A spring bolt locks the lid of a laboratory machine. We need the piece on the lid that the bolt catches. Datum: the bolt's axis (along x) at the end face of its guide.

- Bolt: 5.8 mm across, rounded nose, tip at x = 6.5 when home and 0 when drawn back. Its spring gives up to 2.6 N. Closing the lid must push it back.
- Lid handle, steel: a plate with its underside at z = 16, and a leg behind with its face at y = -49.5 there, leaning forward 3 degrees downward. Two screws in the leg have 8 mm heads at x = -5.5 and 10.5.
- A fixed wall at y = -43 to -40.5 has a slot from x = -0.5 to 5.5, open upward from z = -13.5. The floor is at z = -20.
- The lid turns about an axis 356 mm behind the bolt.

Pulling on the locked lid puts 320 N on the bolt. Volume is 1,000 a year.

The load has to pass from the bolt into the handle, so I make the strike a gusset: a 2 mm DC01 plate that fills the corner between handle plate and leg and is welded to both. It is laser cut with one bend. The window's lower edge lies only 2.1 mm above the bend, and 2 mm sheet needs about 6 mm there (twice its thickness plus the inside radius), or the bend pulls the edge out of shape. So the laser cuts the window only down to z = 0.5, and the last 3.9 mm are milled after bending.

It stands at x = 1.5 to 3.5, clear of the guide, the slot's sides and both screw heads. The bolt then passes 3 mm beyond it.

- **Window:** 12 × 9 mm. Its lower edge lies 0.5 mm under the bolt, which limits the lid's play. The width leaves 3.1 mm each side for errors in the lid's position.
- **Lip:** 13 mm long, bent out 25 degrees. Its tip stands 5.9 mm out from the plate's face, and the bolt only 5 mm, so the slope always catches the nose. It also stiffens the edge under the window, and ends 1 mm above the floor.
- **Heel:** the lower edge rises at 45 degrees from the leg, to clear the bottom of the slot.

Even if the 5 × 2 mm strip in front of the window took the whole pull, its tension would be only 320 / 10 = 32 MPa. Bending comes on top, so the lock's pull test must include the strike. The lip stays free of paint, because the bolt slides on it. Bare DC01 rusts, so the lip gets a film of grease instead.

The part in OpenSCAD (millimetres):

```openscad
// Strike. A gusset that is welded into the handle's corner, between two of its screws
// Here x = 0 is the plate's face toward the guide, which stands at x = 1.5 from the brief's datum; y and z are the same.

$fn = 96;
eps = 0.01;

SHEET = 1.5;
STRIKE_SHEET = 2;
LATCH_SHEET = 2.5;
SHOULDER_Z = 316;
LID_DRAFT = 3;
LID_FLAT = 147.5;
LID_SCREW_H = 10;
HANDLE_Z = 356;
LATCH_Y = 155;
LATCH_DEPTH = 61;
SOLENOID_BACK = 15.5;
BOLT_Y = LATCH_Y + LATCH_DEPTH - LATCH_SHEET - SOLENOID_BACK;
BOLT_Z = 338.5;
BOLT_D = 5.8;
STRIKE_W = 22;
STRIKE_WINDOW = [12, 9];
WINDOW_R = 2;
STRIKE_PLAY = 0.5;
LIP_FROM = 5.5;
LIP_L = 13;
LIP_ANGLE = 25;
LIP_CORNER = 2;

// The y of the rear face of the handle's leg, from the machine's middle, at a height over the leg's foot (SHOULDER_Z).
function between_legs(height) = LID_FLAT + SHEET / cos(LID_DRAFT) - height * tan(LID_DRAFT);

function unit(v) = v / norm(v);

// Points of the arc that fillets corner b, between its neighbours a and c.
function fillet(a, b, c, r, steps = 24) =
    let (
        u = unit(a - b),
        v = unit(c - b),
        half = acos(u * v) / 2,
        centre = b + unit(u + v) * r / sin(half),
        from = b + u * r / tan(half) - centre,
        to = b + v * r / tan(half) - centre,
        sweep = 180 - 2 * half
    )
    [for (i = [0 : steps])
        centre + (from * sin(sweep * (1 - i / steps)) + to * sin(sweep * i / steps)) / sin(sweep)];

top = HANDLE_Z - SHEET - BOLT_Z;
heel = SHOULDER_Z + LID_SCREW_H - 4 - BOLT_Z;
high = between_legs(BOLT_Z + top - SHOULDER_Z) + SHEET / cos(LID_DRAFT) - BOLT_Y;
low = between_legs(BOLT_Z + heel - SHOULDER_Z) + SHEET / cos(LID_DRAFT) - BOLT_Y;

module outline() {
    a = [low, heel];
    b = [low + 11, -LIP_FROM];
    c = [STRIKE_W / 2, -LIP_FROM];
    d = [STRIKE_W / 2, top];
    e = [high, top];
    polygon(concat([a], fillet(a, b, c, 5), [c, d], fillet(d, e, a, 3)));
}

module window() {
    translate([-STRIKE_WINDOW[0] / 2 + WINDOW_R, -BOLT_D / 2 - STRIKE_PLAY + WINDOW_R])
        offset(r = WINDOW_R)
            square([STRIKE_WINDOW[0] - 2 * WINDOW_R, STRIKE_WINDOW[1] - 2 * WINDOW_R]);
}

// Bend and leg, around the axis of the bend; the root reaches into the plate.
module lip() {
    t = STRIKE_SHEET;
    root = 1;
    along = LIP_L * [sin(LIP_ANGLE), -cos(LIP_ANGLE)];
    outer = [for (i = [0 : 25]) let (a = LIP_ANGLE * i / 25) -2 * t * [cos(a), sin(a)]];
    inner = [for (i = [25 : -1 : 0]) outer[i] / 2];

    difference() {
        rotate([90, 0, 0])
            linear_extrude(STRIKE_W, center = true)
                polygon(concat(
                    [[-2 * t, root]], outer,
                    [outer[25] + along, inner[0] + along],
                    inner, [[-t, root]]
                ));

        // rounded corners at the lip's end
        rotate([0, -LIP_ANGLE, 0])
            for (side = [0, 1])
                mirror([0, side, 0])
                    translate([-2 * t - eps, STRIKE_W / 2 - LIP_CORNER, -LIP_L + LIP_CORNER])
                        rotate([90, 0, 90])
                            linear_extrude(t + 2 * eps)
                                mirror([0, 1])
                                    difference() {
                                        square(LIP_CORNER + eps);
                                        circle(LIP_CORNER);
                                    }
    }
}

union() {
    rotate([90, 0, 90])
        linear_extrude(STRIKE_SHEET)
            difference() {
                outline();
                window();
            }

    // lip that pushes the bolt back
    translate([2 * STRIKE_SHEET, 0, -LIP_FROM])
        lip();
}
```
